A ring is needed that locks a signal tower's sounder on the neck below; 20,000 a year. Heights count from the neck's shoulder, angles from the securing screw. The neck is 46.8 mm across. Its four lugs, 20 degrees wide, reach radius 24.5 from 2.8 to 5.3 high, and end up at -69, 48, 130 and 220 degrees after a 25-degree clockwise turn. A nose at 180 degrees reaches radius 24.05 below 2.8 high. The 1.6 mm countersunk screw enters at 3.8 high. Above, the polycarbonate housing has a 52 mm flange at 11 high and a 49.3 mm spigot down to 5.6, notched 2.2 mm wide at -50 degrees. The lock must click, and a mark at 13 degrees must guide the user. A side push brings 3.75 N m, up to 77 N on one lug.

Made in one piece with the housing, the locking grooves would be undercuts. As a separate ring they open upward and the entry slots downward, so only the screw hole lies across the mould's pull. Polycarbonate welds to the housing by ultrasound, and a 2 mm rib in the notch sets the angle. A flat top would not start a sound weld, so the ring is drawn as it is before welding: a pointed ridge 0.6 mm wide and 0.4 mm high runs all round the top at radius 25.6, and a 0.45 mm chamfer on the top's inner edge takes the melt.

The bore is 47.2 mm, 0.2 mm clear of the neck. Ramps rise 0.25 mm to ledges at 2.7 high, 0.1 mm under the lugs, and draw the ring down to the shoulder. Flared slot mouths help the lugs in.

At 180 degrees two slits free a tongue 24 degrees wide, held at its top. Its tooth must ride 0.4 mm over the nose. As the tongue bends out, the tooth bears on its upper edge, 7.05 mm below the root. The wall is 1.2 mm at the root, where its curve puts the inner corners 1.0 mm from the neutral axis. The strain there is 3 x 1.0 x 0.4 / 7.05² = 2.4 per cent, which is all that polycarbonate stands in repeated use. Before the mould is made, the top of the tooth must come down from 2.45, where the model still has it, to 1.2 high: the arm is then 8.3 mm, and the strain 3 x 1.0 x 0.4 / 8.3² = 1.7 per cent. A triangle raised by 0.7 mm is the user's mark.

The model, in FreeCAD:

```python
"""Sounder skirt."""

import FreeCAD as App
import Part
from FreeCAD import Vector
from math import atan, cos, degrees, radians, sin, tan

DRAFT = 0.6
SLOPE = tan(radians(DRAFT))
WALL = 2
DIRECTOR_W, DIRECTOR_H = 0.6, 0.4  # ridge that starts the ultrasonic weld and melts away in it
BODY_R, SKIRT_R, BAND_H = 25, 26, 11
MARK_AT, MARK_W, MARK_H = 13, 14.5, 0.7  # raised triangle: degrees from the screw, width, relief
KEY_W = 2
NECK_R = 23.4
NECK_STEP = 5.3
PLAY = 0.2
BORE_R = NECK_R + PLAY
LUGS = (-19, 98, 180, 270)  # uneven, so that a module goes on one way only
LUG_R = 24.5
LUG_Z = 2.8
LUG_HALF = 10
LUG_SPLAY = 2.8
TWIST, ENTRY_PLAY, ENTRY_LEAD = 25, 1, 0.8
RAMP_H, RAMP_FROM, RAMP_TO = 0.25, -5.5, -1.5  # each ledge rises to its lug; places count from the middle of the locked lug
LEDGE_PLAY = 0.1  # under the locked lug, so that any module turns home on any neck
LEDGE_Z = LUG_Z - LEDGE_PLAY
TRACK_R, TRACK_Z, TRACK_TOP = LUG_R + 0.15, LEDGE_Z - RAMP_H, NECK_STEP + PLAY  # grooves in the skirt
TONGUE_AT, TONGUE_HALF, TONGUE_H, SLIT = 230, 12, 9.5, 2.8  # spring tongue in the back of the skirt; angles but for its height
CLICK, NOSE_FLAT, NOSE_HOLD, NOSE_LEAD = 0.4, 0.2, 40, 22  # its tooth rides this far over the nose; half flat, flank angles
SEAL_R = 22.8
LOCK_D = 1.6
LOCK_Z, LOCK_SINK_D, LOCK_R = 3.8, 3.4, 25.2  # securing screw: height, countersink, top of its head
SKIRT_KEY_AT, SKIRT_KEY_R, SKIRT_KEY_H = 0, 24.1, 2.5
SOUNDER_AT = 50  # the screw's angle from the line that LUGS, TONGUE_AT and SKIRT_KEY_AT count from
LEAD_IN = 0.4


def polar(r, angle, z=0):
    return Vector(r * cos(radians(angle)), r * sin(radians(angle)), z)


def around(shape, angle):
    return shape.rotated(Vector(0, 0, 0), Vector(0, 0, 1), angle)


def polygon(points):
    return Part.makePolygon(points + points[:1])


def turned(*points, seam=180):
    """Solid of revolution from (r, z) corners; its surfaces close at the seam angle."""
    profile = Part.Face(polygon([polar(r, seam, z) for r, z in points]))
    return profile.revolve(Vector(0, 0, 0), Vector(0, 0, 1), 360)


def sector(r0, r1, start, end, z, height, splay=0, wider=0, deeper=0):
    """Part of a ring; splay widens it at the inner radius; its far end is wider on each side, and deeper."""
    wires = []
    for level, grow, r in ((z, 0, r1), (z + height, degrees(wider / r0), r1 + deeper)):
        a0, a1 = start - grow, end + grow
        centre, up = Vector(0, 0, level), Vector(0, 0, 1)
        wires.append(Part.Wire([
            Part.makeCircle(r0, centre, up, a0 - splay, a1 + splay),
            Part.makeLine(polar(r0, a1 + splay, level), polar(r, a1, level)),
            Part.makeCircle(r, centre, up, a0, a1),
            Part.makeLine(polar(r, a0, level), polar(r0, a0 - splay, level)),
        ]))
    if not wider:
        return Part.Face(wires[0]).extrude(Vector(0, 0, height))
    return Part.makeLoft(wires, True, True)


def rib(r0, r1, width, z, height):
    """Drafted rib along +x, thickest at z."""
    wires = []
    for level, inset in ((z, 0), (z + height, height * SLOPE)):
        x0, x1, y = r0 + inset, r1 - inset, width / 2 - inset
        wires.append(polygon([Vector(x0, -y, level), Vector(x1, -y, level), Vector(x1, y, level), Vector(x0, y, level)]))
    return Part.makeLoft(wires, True, True)


def triangle():
    """Raised triangle on +x, with flanks at 20 degrees"""
    lean = MARK_W / 2 / (BAND_H + 1.5)
    wires = []
    for depth in (0, WALL):
        inset = depth * tan(radians(20))
        tip, top = -1 + inset / sin(atan(lean)), BAND_H + 0.5 - inset
        half = (top - tip) * lean
        x = BODY_R + depth
        wires.append(polygon([Vector(x, 0, tip), Vector(x, half, top), Vector(x, -half, top)]))
    return Part.makeLoft(wires, True, True)


def tooth(tip_r, root_r, height, hand):
    """Half of the detent, on +x: a steep flank that holds and a gentle one that leads in. The two halves meet flank to flank."""
    depth = abs(root_r - tip_r)
    edge = CLICK / 2 / tan(radians(NOSE_HOLD)) + 0.02
    points = [(root_r, edge - depth / tan(radians(NOSE_HOLD))), (tip_r, edge), (tip_r, edge + 2 * NOSE_FLAT),
              (root_r, edge + 2 * NOSE_FLAT + depth / tan(radians(NOSE_LEAD)))]
    return Part.Face(polygon([Vector(r, hand * y, 0) for r, y in points])).extrude(Vector(0, 0, height))


def ramp():
    """Lies on a ledge, and draws the skirt down to the shoulder."""
    points = [(RAMP_FROM, TRACK_Z), (-RAMP_FROM, TRACK_Z), (-RAMP_FROM, LEDGE_Z), (RAMP_TO, LEDGE_Z)]
    wedge = Part.Face(polygon([Vector(0, y, z) for y, z in points])).extrude(Vector(SKIRT_R, 0, 0))
    return wedge.common(turned((BORE_R, TRACK_Z), (BODY_R, TRACK_Z), (BODY_R, LEDGE_Z), (BORE_R + 0.02, LEDGE_Z)))


def slits(turn):
    """On both sides of the tongue and under it"""
    at, half = TONGUE_AT - turn, TONGUE_HALF + SLIT / 2
    under = sector(BORE_R, SKIRT_R + 1, at - half, at + half, 0, PLAY)
    side = rib(BORE_R, SKIRT_R + 1, radians(SLIT) * BODY_R, 0, TONGUE_H)
    return under.multiFuse([around(side, at - half), around(side, at + half)])


turn = SOUNDER_AT

mark_r, rise = SKIRT_R + MARK_H, TRACK_TOP - TRACK_Z
mark = around(triangle(), MARK_AT)  # raised triangle
mark = mark.common(turned((0, 0), (mark_r, 0), (mark_r, BAND_H), (0, BAND_H)))
skirt = turned((BORE_R + LEAD_IN, 0), (SKIRT_R, 0), (SKIRT_R, BAND_H), (TRACK_R + 0.15, BAND_H), (TRACK_R + 0.08, TRACK_TOP),
               (BORE_R + 0.05, TRACK_TOP), (BORE_R, TRACK_Z), (BORE_R, ENTRY_LEAD), seam=MARK_AT)
skirt = skirt.fuse(mark).removeSplitter()

for at in LUGS:  # locking groove, and entry slot with a flared mouth
    entry = (at - turn - TWIST - LUG_HALF - ENTRY_PLAY, at - turn - TWIST + LUG_HALF + ENTRY_PLAY)
    start = TONGUE_AT - turn - TWIST - 2 * ENTRY_PLAY if at == LUGS[-1] else entry[0]  # the last runs on, as the way of the nose
    skirt = skirt.cut(sector(SEAL_R, TRACK_R, start, at - turn + LUG_HALF, TRACK_Z, rise, LUG_SPLAY, rise * SLOPE, rise * SLOPE))
    skirt = skirt.cut(sector(SEAL_R, TRACK_R, start, entry[1], 0, TRACK_Z, LUG_SPLAY))
    skirt = skirt.cut(sector(SEAL_R, TRACK_R, start, entry[1], ENTRY_LEAD, -ENTRY_LEAD, LUG_SPLAY, ENTRY_LEAD, 0.1))
skirt = skirt.removeSplitter()

for at in LUGS:
    skirt = skirt.fuse(around(ramp(), at - turn))
skirt = skirt.fuse(around(tooth(BORE_R + 0.05, BODY_R, TRACK_Z, -1), TONGUE_AT - turn)).removeSplitter()
skirt = skirt.cut(slits(turn))
key = rib(SKIRT_KEY_R, BODY_R, KEY_W, TRACK_TOP, SKIRT_KEY_H)
skirt = skirt.fuse(around(key, SKIRT_KEY_AT - turn)).removeSplitter()

head, inward = Vector(LOCK_R + PLAY, 0, LOCK_Z), Vector(-1, 0, 0)
screw = Part.makeCylinder((LOCK_D + PLAY) / 2, LOCK_R - SEAL_R, head, inward).multiFuse([
    Part.makeCone(LOCK_SINK_D / 2, 0, LOCK_SINK_D / 2, head, inward),
    Part.makeCylinder(LOCK_SINK_D / 2, LOCK_R - SEAL_R, head, Vector(1, 0, 0)),
])
skirt = skirt.cut(screw)

# The ridge melts into the chamfer beside it
skirt = skirt.cut(turned((TRACK_R, BAND_H - 0.6), (TRACK_R + 0.6, BAND_H), (TRACK_R, BAND_H), seam=MARK_AT))
director_r = SKIRT_R - 0.1 - DIRECTOR_W / 2
skirt = skirt.fuse(turned((director_r - DIRECTOR_W / 2, BAND_H), (director_r + DIRECTOR_W / 2, BAND_H),
                          (director_r, BAND_H + DIRECTOR_H), seam=MARK_AT))

result = skirt.removeSplitter()
Part.show(result)
```
